Each rear wheel of a 300 kg outdoor vehicle hangs on a trailing arm, a 12 mm plate of weldable structural steel. This part gives the arm its pivot.

- The arm has a round hole of 25.2 mm for it, and sits at the middle of the pivot's length.
- The pivot turns on a 10 mm pin in a welded fork. The fork's faces are 72 mm apart, with 0.3 mm of play wanted on each side.
- Two flanged plain bushes, 10 x 12 x 17 mm with 1 mm flanges, run between part and pin, one from each end.
- Wheel weight and side force twist the pivot with about 160 N m about the vehicle's long axis, and the side force adds 95 N m about an upright axis.
- It swings about 8° all day, in dirt and water.
- 400 a year.

The twisting moment wants the bushes as far apart as the fork allows. Taking two flanges and two plays off 72 mm leaves a length of 69.4 mm. The bushes' middles then stand about 54 mm apart, and both moments, 186 N m together, load each with some 3.4 kN. On 10 x 16 mm of bearing area that is 21 MPa, light for a composite bush.

I turn the tube from 25 mm bar in S355, which welds well to the arm. The outside stays at bar size and drops into the 25.2 mm hole. With a 12 mm bore the wall is 6.5 mm, thick enough to weld without collapsing.

Welding still pulls the bore out of round, so it is first drilled 0.5 mm small and reamed to 12 mm once the tube is in the arm. Chamfers of 0.3 mm at both ends lead the bushes in.

The model, in CadQuery:

```python
"""Arm pivot tube."""

import cadquery as cq

SLEEVE_EDGE = 0.3
PIVOT_GAP, WELD_PLAY = 72, 0.3  # between two welded lugs, and the play to each
BUSH_D = 12
BUSH_FLANGE = 1
PIVOT_L = PIVOT_GAP - 2 * (BUSH_FLANGE + WELD_PLAY)
ARM_TUBE_D = 25
outer = ARM_TUBE_D
bore = BUSH_D
length = PIVOT_L

result = (
    cq.Workplane("XY")
    .circle(outer / 2)
    .circle(bore / 2)
    .extrude(length)
    .edges("%CIRCLE")
    .chamfer(SLEEVE_EDGE)
)
```
